- Fork that holds a drone's camera at both sides and is itself rolled ±35° by a motor behind it. 50,000 a year.
- Datum: where pitch and roll axes cross; x right, y aft, z up.
- Camera: 22 mm wide; when it tilts, from 20° up to 90° down, its rear corners sweep 11.4 mm from the pitch axis.
- Roll motor: 11.5 mm across, driving face at y 15.1. Its hub, 4 mm with one flat, stands 1.8 mm forward; M1.6 screws, 3 mm long, at x ±3.8.
- Pitch motor on the right, 11.5 mm across, and a bearing support on the left each hang on a 14 mm cap. The caps have 12 mm spigots, seat at x ±16, and have an ear for a 1.4 mm screw 8.7 mm aft of the axis.
- Leads leave both sides upward and aft, at 35°.
- Fork, camera and pitch motor together must stay below 25 g; the roll motor gives 3 mN m.

With 3 mN m to turn it, the fork has to be light, yet stiff enough that the camera doesn't nod. PA6 with 30 % glass allows that in thin sections.

The back is 1.8 mm thick and 7 mm high, and starts at y 13.4, which clears the camera's sweep by 2 mm. A 0.1 mm deep seat leaves 1.7 mm under the screw heads. A keyed hole takes the motor's hub, so the roll angle is right when assembled.

The sides stand 22.8 mm apart, 0.4 mm clear of the camera each way. Each ends in a drum 14 mm across with a 12.12 mm bore, in which a cap centres. Both drums are alike. An ear behind each takes the cap's screw, and a notch 2.6 mm wide lets the leads out at 35°.

The mould parts through the pitch axis; side cores form both bores and the motor's seat.

The part in build123d (millimetres):

```python
"""Roll yoke."""

import math
from build123d import *

CUT = Mode.SUBTRACT
DRAFT = 1.0
SMALL_SCREW = (1.1, 1.7, 3.1, 3.2)
MOTOR_SCREW_HOLE = 1.8  # passes an M1.6 screw
PITCH_Y = -89.5
GIMBAL_Z = 28
DRUM_D, DRUM_IN, DRUM_OUT, CAP_T = 14, 11.4, 17, 1
CAP_EAR, LEAD_NOTCH = (8.7, 3.4), 2.6  # the ear's radius and width
GM_D = 11.5
GM_H = 7
GM_HUB = (4, 1.6, 1.8)
GM_HOLES = 3.3
GM_FACE_HOLES = 3.8
ROTOR_GRIP = 1.7
YOKE_BACK = 13.4
YOKE_T = 1.8
YOKE_H = 7
ROLL_FOOT = PITCH_Y + YOKE_BACK + ROTOR_GRIP + GM_H
PITCH_RANGE = (-20, 90)
PITCH_MIDDLE = sum(PITCH_RANGE) / 2


def lean(height, draft=DRAFT):
    return abs(height) * math.tan(math.radians(draft))


def both(half):
    """The right half of an outline or a pattern, and its mirror image."""
    return [*half, *((-x, *rest) for x, *rest in reversed(half))]


def pair(solid):
    return [solid, solid.mirror(Plane.YZ)]


def oblong(x0, x1, y0, y1, r=0):
    return [(x0, y0, r), (x1, y0, r), (x1, y1, r), (x0, y1, r)]


def centred(w, h, r=0, x=0, y=0):
    return oblong(x - w / 2, x + w / 2, y - h / 2, y + h / 2, r)


def outline(corners, z=0, inset=0):
    """A sketch at height z through corners (x, y, radius), set in all round."""
    points = [Vector(c[0], c[1], z) for c in corners]
    hand = math.copysign(1, sum(a.cross(b).Z for a, b in zip(points, points[1:] + points[:1])))
    bends = []
    for k, corner in enumerate(corners):
        come, go = (points[k] - points[k - 1]).normalized(), (points[(k + 1) % len(points)] - points[k]).normalized()
        turn = math.atan2(come.cross(go).Z, come.dot(go))
        at = points[k] + Vector(0, 0, hand).cross(come + go) * (inset / (1 + come.dot(go)))
        r = max(corner[2] - inset * math.copysign(1, turn * hand), 0.2) if len(corner) > 2 and corner[2] else 0
        run = r * abs(math.tan(turn / 2))
        bends.append((at - come * run, at + (go - come).normalized() * r * (1 / math.cos(turn / 2) - 1), at + go * run) if r else (at,))
    edges = []
    for bend, following in zip(bends, bends[1:] + bends[:1]):
        edges += [Edge.make_three_point_arc(*bend)] if len(bend) > 1 else []
        edges.append(Edge.make_line(bend[-1], following[0]))
    return Face(Wire(edges))


def lofted(*levels, ruled=True):
    """A body through outlines, each given as (corners, z, inset)."""
    return Solid.make_loft([outline(*level).outer_wire() for level in levels], ruled)


def drafted(corners, z0, z1, draft=DRAFT, inset=0):
    """An outline drawn from z0 to z1, narrowing as it goes; a negative draft widens it."""
    return lofted((corners, z0, inset), (corners, z1, inset + lean(z1 - z0, draft)))


def peg(d, z0, z1, draft=DRAFT, at=(0, 0)):
    """A round boss or core pin, d across at z0, narrowing toward z1."""
    plane = Plane((*at, z0), x_dir=(1, 0, 0), z_dir=(0, 0, z1 - z0))
    if not draft:
        return Solid.make_cylinder(d / 2, abs(z1 - z0), plane)
    return Solid.make_cone(d / 2, d / 2 - lean(z1 - z0, draft), abs(z1 - z0), plane)


def pegs(places, d, z0, z1, draft=DRAFT):
    return [peg(d, z0, z1, draft, at) for at in places]


def brick(x0, x1, y0, y1, z0, z1):
    return Solid.make_box(x1 - x0, y1 - y0, z1 - z0, Plane((x0, y0, z0)))


def keyed(play, z0, z1):
    """The gimbal motors' hub: round, with one flat toward +x."""
    return (peg(GM_HUB[0] + play, z0, z1, 0) & brick(-5, GM_HUB[1] + play / 2, -5, 5, -50, 50)).solid()


ALONG_Y = Plane.XZ.location  # a sketch's x, y are x, z; it is drawn toward -y
ALONG_X = Plane.YZ.location  # a sketch's x, y are y, z; it is drawn toward +x
GM_SCREWS, GM_FACE_SCREWS = ([(0, r), (0, -r)] for r in (GM_HOLES, GM_FACE_HOLES))


def rotor_seat(reach=1):
    """Where a link is screwed to a rotor: a flat seat, the hole that the hub centres in, and two screw holes."""
    return peg(GM_D + 0.9, GM_H - reach, GM_H, 0).fuse(keyed(0.12, GM_H - 1, GM_H + 3), *pegs(GM_FACE_SCREWS, MOTOR_SCREW_HOLE, GM_H - 1, GM_H + 3, 0))


ROLL_MOTOR = Pos(0, ROLL_FOOT, GIMBAL_Z) * ALONG_Y * Rot(0, 0, 90)
HEAD_AT = Pos(0, PITCH_Y, GIMBAL_Z)


def lead_notch(z0, z1):
    """Leads leave a drum upward and to the rear; z runs along the pitch axis."""
    return Rot(0, 0, PITCH_MIDDLE) * brick(0, DRUM_D / 2 + 0.5, -LEAD_NOTCH / 2, LEAD_NOTCH / 2, z0, z1)


def yoke_bores():
    """The right drum's bore with its notch for the leads, and the pilot of its cap's screw."""
    bore = peg(DRUM_D - 1.88, DRUM_IN - 1, DRUM_OUT, 0).fuse(lead_notch(DRUM_IN + 1.9, DRUM_OUT))
    return [ALONG_X * bore, ALONG_X * peg(SMALL_SCREW[0], DRUM_OUT, DRUM_IN + 0.9, 0, (CAP_EAR[0], 0))]


def cap_ear(z0, z1):
    reach, width = CAP_EAR
    return drafted([(DRUM_D / 2 - 0.8, -width / 2), (reach + width / 2, -width / 2, 1.6), (reach + width / 2, width / 2, 1.6), (DRUM_D / 2 - 0.8, width / 2)], z0, z1, 0)


back = YOKE_BACK + YOKE_T
plan = both([(DRUM_IN, YOKE_BACK, 0.8), (DRUM_IN, 5), (DRUM_IN + 1.7, 5), (DRUM_IN + 1.7, back, 2.6)])
with BuildPart() as yoke:
    add([drafted(plan, 0, YOKE_H / 2), drafted(plan, 0, -YOKE_H / 2)])
    add(pair(ALONG_X * peg(DRUM_D, DRUM_IN, DRUM_OUT - CAP_T, 0)))
    add(pair(ALONG_X * cap_ear(DRUM_IN + 1, DRUM_OUT - CAP_T)))
    add([drafted(centred(2 * DRUM_IN, 20), 0, way * 8, -DRAFT) for way in (1, -1)], mode=CUT)
    add([side for bore in yoke_bores() for side in pair(bore)], mode=CUT)
    add(HEAD_AT.inverse() * ROLL_MOTOR * rotor_seat(), mode=CUT)

result = yoke.part
```
